On the turning turret of a welding robot, a bracket's bolted foot and a lifting thread need hiding from spatter. Datum: the turret's axis at the floor; x forward, y left, z up; mm.

- Foot and screw heads: x −104 to 78, y out to −214, top at z 286.
- Lifting thread: M16, upright, at x −140, y −135, z 216.
- The bracket's leg rises out of the covered space: x −62 to 43, y −192 to −116.
- Rib face at x −182.5, facing back: four M5 at y −228 and −128, z 222 and 306.
- Lug at x 97, y −200, z 227, facing forward and 22° down: one M5.
- The turret's rim below, as cast, ends at z 196 at its edge, radius 218. Inward it rises to z 198.5 at radius 170, where a dome begins.
- A cable outlet sits on the outer side: 16 way at x −12, z 328; two 4.2 screws at x −19 and −5, z 313.
- It comes off for each lift of the robot.
- 300 a year.

Spatter asks for metal, and the space is bounded by flat faces, so this is one piece of 1.5 mm sheet, laser cut and folded four times. No tool of its own is needed.

The outer wall stands at y −250, clear of the foot. Flanges at the back, top, upper front and lower front reach up to 150 mm inward. The back one lies on the rib, and the lower front one leans with the lug, so each screw meets a flat face. The underside stays open, and the outer wall ends 3 mm above the rim's edge. The leaning front flange would miss that gap with a square end: this would dip to z 197.9, and at its inner corner, y −161, the rim has risen to z 197.8, so they would all but touch. Its lower end is therefore cut on a slant, from full length at the fold, which lies outside the rim, to 3 mm shorter at the inner corner. That leaves nearly 3 mm.

Where the leg rises, the top and upper front flanges are cut back to y −196. That leaves 4 mm to the leg, and the cover draws off sideways past it. Holes of 6 mm for the M5 screws take up the folds' tolerance. Reliefs at the corners keep neighbouring bends apart.

The model, in CadQuery:

```python
"""Turret cover, lying on its outer wall: x points back, y up and z inward, from the turret's axis at the floor, with z = 0 at the brief's y -250."""

import cadquery as cq

CLEARANCE = {4: 4.5, 5: 5.5}  # ISO 273 medium
COVER_Y, COVER_DEPTH, COVER_NOTCH = -250, 147, 51
T, R = 1.5, 1.5  # sheet thickness, inner bend radius
WEB = [(-84, 199), (181, 199), (181, 340), (-14, 340), (-123, 295)]  # seen from inside
FLANGES = {  # edge: outline (along, up), None being the edge's far end
    1: ((0, COVER_DEPTH), (None, COVER_DEPTH)),
    2: ((0, COVER_DEPTH), (115, COVER_DEPTH), (115, COVER_NOTCH), (None, COVER_NOTCH)),
    3: ((0, COVER_NOTCH), (36, COVER_NOTCH), (36, COVER_DEPTH), (None, COVER_DEPTH)),
    4: ((0, COVER_DEPTH), (40, COVER_DEPTH), (99, 86)),  # its lower end slants up from the fold, clear of the rim
}
OUTLET_AT = (-12, 328)
OUTLET_BOLTS = ((-7, -15), (7, -15))
OUTLET_BORE = 16
COVER_HOLE_D = 6
UP = cq.Vector(0, 0, 1)


def fold(k, corners):
    """The bend and flange on edge k of the web, folded up square."""
    a, b = cq.Vector(*WEB[k]), cq.Vector(*WEB[(k + 1) % len(WEB)])
    along = (b - a).normalized()
    a, b = a + along * (T * (k - 1 in FLANGES)), b - along * (T * (k + 1 in FLANGES))  # bend reliefs
    length = (b - a).Length
    out = along.cross(UP)
    bend = (
        cq.Workplane(cq.Plane(origin=a, xDir=along, normal=out))
        .rect(length, T, centered=False)
        .revolve(90, (0, T + R, 0), (-1, T + R, 0))
    )
    points = [(length if s is None else s, h) for s, h in corners]
    flange = (
        cq.Workplane(cq.Plane(origin=a + UP * (T + R) + out * R, xDir=along, normal=out))
        .polyline([(0, 0), *points, (length, 0)])
        .close()
        .extrude(T)
    )
    return bend.union(flange)


# web, with the outlet and its bolt holes
outlet_x, outlet_y = -OUTLET_AT[0], OUTLET_AT[1]
cover = (
    cq.Workplane("XY")
    .polyline(WEB)
    .close()
    .moveTo(outlet_x, outlet_y)
    .circle(OUTLET_BORE / 2)
    .pushPoints([(outlet_x + u, outlet_y + v) for u, v in OUTLET_BOLTS])
    .circle(CLEARANCE[4] / 2)
    .extrude(T)
)

for k, corners in FLANGES.items():
    cover = cover.union(fold(k, corners))

# screw holes in the back flange
cover_holes = (
    cq.Workplane("YZ", origin=(WEB[1][0] + R + T, 264, -178 - COVER_Y))
    .rarray(84, 100, 2, 2)
    .circle(COVER_HOLE_D / 2)
    .extrude(2, both=True)
)

# lug hole in the slanting front flange
COVER_FOOT, COVER_BROW = (cq.Vector(u, v, -200 - COVER_Y) for u, v in WEB[::4])
lug_out = (COVER_FOOT - COVER_BROW).normalized().cross(UP)
cover_lug_hole = (
    cq.Workplane(cq.Plane(
        origin=COVER_FOOT * 0.7 + COVER_BROW * 0.3 + lug_out * (R + T),
        xDir=UP,
        normal=lug_out,
    ))
    .circle(COVER_HOLE_D / 2)
    .extrude(2, both=True)
)

result = cover.cut(cover_holes).cut(cover_lug_hole)
```
